A servo lies flat inside a drone's left wing, ahead of the aileron, and needs a seat bonded between skins that are about 16 mm apart inside. Measured from the hinge line at the control horn, its shaft is 45 mm ahead and 3.9 below, parallel to the hinge, with a 20 mm arm swinging down at the horn's station. The case (29 x 30 x 10 mm) is centred 18.5 mm inboard and 36 ahead; its two 1.5 mm lugs, centred at the shaft's height like the case itself, have holes 36.5 mm inboard, 27 and 45 ahead. A removable cover, 60 x 39 mm, is centred 18 mm inboard and 36.5 ahead, its inner face 11.6 mm below the hinge line, just outside a lower-skin opening 0.4 mm larger all round. Three 2.2 mm tapping screws hold it: one 8 mm outboard and 36.5 ahead, two 44 mm inboard, 22 and 51 ahead. The servo's lead leaves inboard. Peak torque is 0.75 N m; 80 frames a year.

The frame must fit a curved, tapering gap above and below, and hold small screws at several levels. Sintered nylon does both in one piece.

It is an open ring, 70 x 39 mm, with top and bottom faces that follow the skins less a bond line. At each end it laps the lower skin's opening by about 4.6 mm, and that lap carries the load into the wing. Inside the opening it reaches down to the cover.

The servo drops in from below through a 36.6 x 32 mm window. Its lugs bear on a step, and two screws hold them. The lugs are 18 mm apart, so 0.75 N m puts about 42 N on each, up or down. On the 20 mm arm it also loads the pushrod with 37.5 N, 36.5 mm outboard of the lugs, and that puts about 78 N sideways on each screw. Over 5 mm of a 2.2 mm screw this is some 7 MPa, which the nylon bears. Three more holes take the cover's screws. A 4 mm slot frees the arm, and a 6 mm hole leads the cable inboard. Two small pockets beside the window save material.

The part in build123d (millimetres):

```python
"""Left aileron servo frame."""

import math
from typing import NamedTuple
from build123d import *

RIB_GLUE = 0.18
TOP_GLUE = 0.18  # more under a panel's top skin, which locates on the ribs' noses
SEAM = 0.18  # bond line between two skins
SKIN = 1.0
WING_ROOT, WING_TIP = (194, -110, 105), (1120, -70, 70)  # x, leading edge, trailing edge
WING_THICK, WING_CAMBER = 0.12, 0.04
AILERON_X, AILERON_SPAN, AILERON_HINGE, AILERON_KNUCKLES = 818, (-101, 264), 0.80, (-80, 29, 215)
HINGE_DROP = 1.6
HINGE_LEAF = (16, 13, 0.8)
SHAFT_Y = -45
SHAFT_Z = -3.9
SERVO, SERVO_X, SERVO_Y, LUG_X, LUG_YS, LUG_T = (29, 30, 10), 18.5, -36, 36.5, (-45, -27), 1.5
COVER, COVER_AT, COVER_SCREWS, SERVO_LAP = (60, 39, 1), (18, -36.5), [(-8, -36.5), (44, -51), (44, -22)], 5


def solve(rising, low, high):
    """Where a rising function passes zero."""
    for _ in range(30):
        middle = (low + high) / 2
        low, high = (low, middle) if rising(middle) > 0 else (middle, high)
    return middle


def through(points):
    return Edge.make_spline(points, parameters=list(range(len(points))))


def closed(first, second):
    """Two curves that run the same way, joined at their ends."""
    ends = [Edge.make_line(first @ k, second @ k) for k in (1, 0) if (first @ k - second @ k).length > 1e-6]
    return Wire([first, *ends[:1], second, *ends[1:]])


def footed(curve, foot):
    """A curve, closed by a drafted skirt that reaches `foot` along z."""
    a, b = curve @ 0, curve @ 1
    out = (b - a).normalized() * abs(foot) * 0.1
    return Wire([curve, *Wire.make_polygon([b, b + out + Vector(0, 0, foot), a - out + Vector(0, 0, foot), a], close=False).edges()])


def rod(start, end, d):
    start, end = Vector(start), Vector(end)
    return Solid.make_cylinder(d / 2, (end - start).length, Plane(start, z_dir=end - start))


UNDER = (Align.CENTER, Align.CENTER, Align.MAX)
FOIL_STEPS, NOSE_DRAFT = 18, 0.04  # the draft lets a skin leave its tool


class Foil(NamedTuple):
    """A NACA four-digit thickness, measured inside the skin, on a camber line that keeps the chord plane inside it."""
    thick: float
    camber: float = 0

    def point(self, chord, s, side, off):
        """The point at chord fraction s, `off` outside; y runs aft from the leading edge."""
        def inside(f):
            half = 5 * self.thick * chord * (0.2969 * math.sqrt(f) - 0.126 * f - 0.3516 * f ** 2 + 0.2843 * f ** 3 - 0.1036 * f ** 4)
            return Vector(0, f * chord, half * (1 + side * 2 * self.camber / self.thick * (1 - (1 - f) ** 4)) + 0.25 * f)

        way = (inside(s + 1e-7) - inside(s)).normalized()
        p = inside(s) + Vector(0, -way.Z, way.Y) * off + way * off * (s == 1)
        return Vector(0, p.Y, side * p.Z if s else 0)

    def points(self, chord, side, off, end=1.0, sink=0.0):
        fractions = [end * (k / FOIL_STEPS) ** 2 for k in range(FOIL_STEPS + 1)]
        return [self.point(chord, s, side, off - sink * (side > 0) * math.tanh(12 * s) ** 4) for s in fractions]

    def wire(self, lead, trail, off, end=1.0, sink=0.0):
        """The section in the YZ plane whose skin reaches from lead to trail."""
        shift = Vector(0, lead + SKIN, 0)
        return closed(*(through([p + shift for p in self.points(trail - lead - 2 * SKIN, side, off, end, sink)]) for side in (1, -1)))


class Panel(NamedTuple):
    """A straight-tapered panel along x between two rows (x, leading edge, trailing edge)."""
    first: tuple
    last: tuple
    foil: Foil

    def edges(self, x):
        f = (x - self.first[0]) / (self.last[0] - self.first[0])
        return [a + (b - a) * f for a, b in zip(self.first[1:], self.last[1:])]

    def point(self, x, s, side, off):
        lead, trail = self.edges(x)
        return self.foil.point(trail - lead - 2 * SKIN, s, side, off) + Vector(x, lead + SKIN, 0)

    def fraction(self, x, y):
        return solve(lambda s: self.point(x, s, 1, 0).Y - y, 0, 1)

    def height(self, x, y, side, off):
        return self.point(x, solve(lambda s: self.point(x, s, side, off).Y - y, 0, 1), side, off).Z

    def curve(self, x, side, off):
        lead, trail = self.edges(x)
        points = self.foil.points(trail - lead - 2 * SKIN, side, off)
        points[0] += Vector(0, -NOSE_DRAFT, side * SEAM / 2)
        return through([p + Vector(x, lead + SKIN, 0) for p in points])

    def wire(self, x, off, end=1.0):
        return Pos(x, 0, 0) * self.foil.wire(*self.edges(x), off, end)

    def body(self, x0, x1, off, end=1.0):
        return Solid.make_loft([self.wire(x, off, end) for x in (x0, x1)], ruled=True)

    def core(self, x0, x1, end=1.0):
        """What fits between the skins, with its bond lines."""
        return Solid.make_loft([Pos(x, 0, 0) * self.foil.wire(*self.edges(x), -RIB_GLUE, end, TOP_GLUE) for x in (x0, x1)], ruled=True)

    def skin(self, x0, x1, side):
        """One skin, down to its parting in the chord plane."""
        def section(x):
            inner, outer = (self.curve(x, side, off) for off in (0, SKIN))
            feet = [Vector(x, (c @ 1).Y, side * SEAM / 2) for c in (outer, inner)]
            rim = Wire.make_polygon([outer @ 1, *feet, inner @ 1], close=False).edges()
            return Wire([outer, *rim, inner, Edge.make_line(inner @ 0, outer @ 0)])

        return Solid.make_loft([section(x0), section(x1)], ruled=True)

    def plug(self, x0, x1, side, foot):
        """The outside of one skin as a solid, with a skirt past its parting."""
        return Solid.make_loft([footed(self.curve(x, side, SKIN), -side * foot) for x in (x0, x1)], ruled=True)


class Control(NamedTuple):
    """A control surface, hinged under the top skin of its panel, and the servo that works it."""
    panel: Panel
    horn_x: float
    span: tuple
    hinge: float
    knuckles: tuple
    way: int  # the servo lies outboard (1) or inboard (-1) of its arm
    cover_z: float
    screw_xs: tuple
    spar_glue: float  # bond line between the hinge spar and the bottom skin

    @property
    def frame(self):
        """On the hinge line at the horn: x along the hinge, y aft."""
        here, on = (self.panel.point(self.horn_x + step, self.hinge, 1, SKIN) for step in (0, 100))
        return Plane(here, x_dir=on - here, z_dir=(on - here).cross(Vector(0, 1, 0))).location * Pos(0, 0, -HINGE_DROP)

    @property
    def slope(self):
        """How steeply the top skin falls toward the hinge."""
        ahead, here = (self.spot(0, y) for y in (-HINGE_LEAF[1], 0))
        return math.degrees(math.atan2(self.panel.height(ahead.X, ahead.Y, 1, SKIN) - here.Z - HINGE_DROP, HINGE_LEAF[1]))

    def leaves(self, moving):
        """The hinges' places: a fixed leaf lies along the top skin, and a moving one dips a little more."""
        return [Pos(x, 0, 0) * Rot(-self.slope - 3 * moving, 0, 0) for x in self.knuckles]

    def local(self, solid):
        return self.frame.inverse() * solid

    def spot(self, x, y, z=0):
        """A point of the hinge's frame, in the panel's."""
        return (self.frame * Pos(x, y, z)).position

    def reach(self, extra=20):
        return self.horn_x + self.span[0] - extra, self.horn_x + self.span[1] + extra


WING = Panel(WING_ROOT, WING_TIP, Foil(WING_THICK, WING_CAMBER))
AILERON = Control(WING, AILERON_X, AILERON_SPAN, AILERON_HINGE, AILERON_KNUCKLES, -1, -11.6, (0,), 0.02)
control = AILERON

way, low = control.way, control.cover_z
lug_z = SHAFT_Z + LUG_T / 2
with BuildPart() as frame:
    with BuildSketch(Plane.XY.offset(low - 5)):
        with Locations((way * COVER_AT[0], COVER_AT[1])):
            RectangleRounded(COVER[0] + 2 * SERVO_LAP, COVER[1], 3)
    extrude(amount=30)
    add(control.local(control.panel.core(control.horn_x - 80, control.horn_x + 80, 0.9)), mode=Mode.INTERSECT)
    with BuildSketch(Plane.XY.offset(low)):
        with Locations((way * COVER_AT[0], COVER_AT[1])):
            RectangleRounded(*COVER[:2], 3)
    extrude(amount=SHAFT_Z - low)
    with Locations((way * (SERVO_X - 3.5), SERVO_Y - 0.7)):
        Box(SERVO[0] + 7.6, SERVO[1] + 2, 40, mode=Mode.SUBTRACT)
    with Locations((way * (LUG_X - 0.5), SERVO_Y, lug_z)):
        Box(7.5, 25, 20, align=UNDER, mode=Mode.SUBTRACT)
    with BuildSketch(Plane.XY.offset(SHAFT_Z - 2)):
        with Locations((way * -9.5, COVER_AT[1])):
            with GridLocations(0, 21, 1, 2):
                RectangleRounded(9, 14, 2)
    extrude(amount=20, mode=Mode.SUBTRACT)
    with Locations((0, SHAFT_Y, low)):
        Box(4, 17, 6, mode=Mode.SUBTRACT)  # the arm swings here
    with Locations(*[(way * LUG_X, y, lug_z) for y in LUG_YS]):
        Hole(0.9, 20)
    with Locations(*[(way * x, y, low) for x, y in COVER_SCREWS]):
        Hole(0.9, 25)
    add(rod((way * SERVO_X, SERVO_Y, SHAFT_Z), (way * COVER[0], SERVO_Y, SHAFT_Z), 6), mode=Mode.SUBTRACT)  # the lead's way out

result = frame.part
```
